A 3D printer for schools has a heated bed covered by a magnetic rubber sheet. On it lies a removable surface to print on, which is what you design.

- The magnet is 186 × 186 mm with 4 mm corners, and pulls with about 100 N over its whole face.
- Hot plastic must stick to the surface at up to 90 °C. Once cold, a pupil must get the print off without a scraper, many times over.
- The heat comes from below, through the sheet.
- Prints weigh up to 1 kg, and the bed starts and stops at about 3 m/s².
- It must be easy to lift by hand at the front edge, where 15 mm in front of the magnet is free.
- It has to lie flat again after every use. 400 a year.

The print comes off when the surface bends away from it, so the sheet must be magnetic and spring back flat. Spring steel does both. At 0.5 mm thick, bent to a radius of 150 mm, its skin stretches 0.25 / 150 = 0.17%, or about 350 MPa, far below its yield. Heat passes such a thin sheet easily.

A textured PEI powder coat, fused on both faces, grips a hot print and lets go of a cold one. With two coated faces the sheet can be turned over when one wears.

The outline follows the magnet, 186 mm square with 4 mm corners. At the front a tab reaches 8 mm past it, 112 mm wide at the root and 92 mm at the edge, so fingers can start peeling where the magnet doesn't pull. Sideways, a 1 kg print needs only 3 N, which the 100 N of pull holds by friction. The laser cuts the blank, and the edge is brushed before coating.

CAD program (CadQuery, mm):

```python
"""Build sheet."""

import cadquery as cq

BED_W = 186
SHEET_T = 0.5


def both(half):
    """An outline from its right half."""
    return [*half, *((-u, v) for u, v in reversed(half) if u)]


def make_build_sheet():
    """Spring steel with a textured coat of PEI, which grips a hot print and lets go of a cold one."""
    half = BED_W / 2
    return (
        cq.Workplane("XY")
        .polyline(both([(46, -half - 8), (56, -half), (half, -half), (half, half)]))
        .close()
        .extrude(SHEET_T)
        .edges("|Z")
        .fillet(4)
    )


result = make_build_sheet()
```
